This is the sliding skin of a linear motor's magnet shaft: it runs in two 25 mm polymer bushings, often wet, and holds together a 22.7 mm magnet stack 305 mm long with a 38 mm long, 22.8 mm plug at each end. From its outer face each plug has eight flats, 21.4 mm across and 14 mm long, each with a round groove down its middle, 4 mm wide and 0.8 mm deep, and the tube must grip these. The cup of a stop collar, 24.9 mm in bore and 3 mm deep, slips over the tube's rear tip. The magnets' field has to pass through the wall, 5 kg may hang from the tip 185 mm beyond a bushing, and a crash pulls with 14 kN; yearly need is 1,000.

The field must get out and water may get in, so the tube is stainless 304. It is sawn from drawn tube, then ground to 24.95 mm and polished, which gives the bushings 0.05 mm clearance.

The length is 305 + 2 × 38 = 381 mm, flush with both plugs, so no seam crosses a bushing. A 23 mm bore leaves 0.15 mm round the magnets for adhesive and a wall just under 1 mm. The hanging load bends it to 49 × 185 / 424 = 21 MPa. The crash is harder: 14,000 / 73.4 = 191 MPa in the plain tube, close to soft 304's yield, so it needs a test.

Jaws press each end into the plug's flats and grooves, over 19 mm in all. The round part of the plug behind them then can't pull through unless the crimp opens, which the same test must check. The tips close to 24.75 mm, and a 15° taper 1 mm long leads them into the bushings.

CAD program (build123d, mm):

```python
"""Shaft tube. As crimped: closed all round on the shaft ends, and pressed into their flutes."""

import functools
import math
from build123d import *

SHAFT_D = 24.95
SHAFT_L = 381  # the rear end lies in the collar
TIP_TAPER, TIP_TAPER_L = 15, 1  # lead-in for the bushings
TUBE_ID = 23
FLUTES, FLUTE_L, FLAT_AF, RUNOUT_R = 8, 14, 23.2, 8
GROOVE_D, GROOVE_DEPTH, GROOVE_POINT_L = 4, 0.7, 5
CRIMP_WALL, END_D, END_GROOVE_D, END_GROOVE_L = 0.9, 22.8, 6, 15
END_AF, CRIMP_L = FLAT_AF - 2 * CRIMP_WALL, FLUTE_L + GROOVE_POINT_L
GROOVE_AT = FLAT_AF / 2 - GROOVE_DEPTH + GROOVE_D / 2
DOWN = (Align.CENTER, Align.CENTER, Align.MAX)
TUBE_ENDS = [Rot(0, turn, 0) * Pos(0, 0, SHAFT_L / 2) for turn in (0, 180)]


def turned(*outline):
    """A half section from (radius, z) corners, to be revolved about z."""
    with BuildSketch(Plane.XZ) as half:
        with BuildLine():
            Polyline(*outline, close=True)
        make_face()
    return half.sketch


def flutes(across_flats, groove):
    """What eight flats take from an end at z = 0. Each runs out in an arc, and has a groove down its middle."""
    with BuildPart() as flute:
        with BuildSketch(Plane.XZ):
            with Locations((across_flats / 2 + RUNOUT_R, 0)):
                SlotCenterToCenter(2 * FLUTE_L, 2 * RUNOUT_R, 90)
        extrude(amount=SHAFT_D / 4, both=True)
        with Locations((GROOVE_AT, 0, 0)):
            add(groove)
    return [place * flute.part for place in PolarLocations(0, FLUTES, 180 / FLUTES)]


@functools.cache
def end_flutes():
    """Milled in the shaft end. The tube is pressed into them, and the round part behind can't pass."""
    with BuildPart() as groove:
        Cylinder(END_GROOVE_D / 2, END_GROOVE_L, align=DOWN)
        with Locations((0, 0, -END_GROOVE_L)):
            Sphere(END_GROOVE_D / 2)
    return flutes(END_AF, groove.part)


def crimp_flutes():
    """What the crimping jaws press into the tube."""
    with BuildPart() as groove:
        revolve(turned((0, 0), (GROOVE_D / 2, 0), (GROOVE_D / 2, -FLUTE_L), (0, -CRIMP_L)), Axis.Z)
    return flutes(FLAT_AF, groove.part)


def tube_body(closed=0):
    """The tube's outside, with its lead-ins. The crimping jaws close both ends by so much."""
    full, end, half = SHAFT_D / 2, SHAFT_D / 2 - closed, SHAFT_L / 2
    nose = [(end - TIP_TAPER_L * math.tan(math.radians(TIP_TAPER)), 0), (end, TIP_TAPER_L)] + ([(end, FLUTE_L), (full, CRIMP_L)] if closed else [])
    with BuildPart() as body:
        revolve(turned((0, -half), *[(r, z - half) for r, z in nose], *[(r, half - z) for r, z in reversed(nose)], (0, half)), Axis.Z)
    return body.part


inside, outside, half = end_flutes(), crimp_flutes(), SHAFT_L / 2
mouth = [(END_D / 2, 0), (END_D / 2, FLUTE_L), (TUBE_ID / 2, CRIMP_L)]
with BuildPart() as bore:
    revolve(turned((0, -half), *[(r, z - half) for r, z in mouth], *[(r, half - z) for r, z in reversed(mouth)], (0, half)), Axis.Z)
    with Locations(*TUBE_ENDS):
        add(inside, mode=Mode.SUBTRACT)
with BuildPart() as tube:
    add(tube_body((TUBE_ID - END_D) / 2))
    with Locations(*TUBE_ENDS):
        add(outside, mode=Mode.SUBTRACT)
    add(bore.part, mode=Mode.SUBTRACT)

result = tube.part
```
